An M5 screw fixes a plastic housing and its copper baseplate to a heat sink with up to 5,000 N, and this part must carry that force past the plastic, at up to 80 °C for years. With the baseplate's top as height zero, the housing's floor reaches up to 2.5 mm and has an 8.95 mm hole in line with a 6.4 mm hole in the base. The floor must be held down but not crushed, and the part must stay in it before the screw is fitted. Above the floor is a recess 12.5 mm wide with a round end on the same axis; 80,000 are needed a year.

Plastic creeps under a hot screw, so metal has to stand on metal. The shank is 2.5 mm long, exactly the floor's height, and rests on the base. A flange 10.5 mm wide and 0.8 mm thick overlaps the floor by 0.75 mm all round, which holds it down without squeezing it.

The shank's 9 mm diameter is 0.05 mm over the hole's, so it stays where it is pressed. A 0.2 mm chamfer leads it in. The 6.4 mm bore continues the base's hole.

At the chamfered foot 25.9 mm² remain, so 5,000 N gives 193 MPa, which work-hardened brass bears. At 80,000 a year the shape suits cold heading: a short shank with a thin head and no undercut, pierced and knurled afterwards, then nickel-plated.

The part in FreeCAD (millimetres):

```python
"""Bush. Its knurled shank stands on the base and takes the fixing screw's force; its flange holds the housing's floor down.

The crests of the knurl are not drawn. Height zero is here the top of the housing's floor, 2.5 above the base's top;
FLOOR_Z and BASE_T are counted from the base's underside.
"""

import FreeCAD as App
import Part
from FreeCAD import Vector

FIXING_D = 6.4
FLOOR_Z = 5.5
BUSH_D = 9
BUSH_CHAMFER = 0.2
FLANGE_D = 10.5
FLANGE_H = 0.8
BASE_T = 3

shank_h = FLOOR_Z - BASE_T

bush = Part.makeCylinder(BUSH_D / 2, shank_h, Vector(0, 0, -shank_h))
bottom_edges = [e for e in bush.Edges if abs(e.CenterOfMass.z + shank_h) < 1e-6]
bush = bush.makeChamfer(BUSH_CHAMFER, bottom_edges)
bush = bush.fuse(Part.makeCylinder(FLANGE_D / 2, FLANGE_H))
bush = bush.cut(Part.makeCylinder(FIXING_D / 2, shank_h + FLANGE_H + 2, Vector(0, 0, -shank_h - 1)))

result = bush.removeSplitter()
Part.show(result)
```
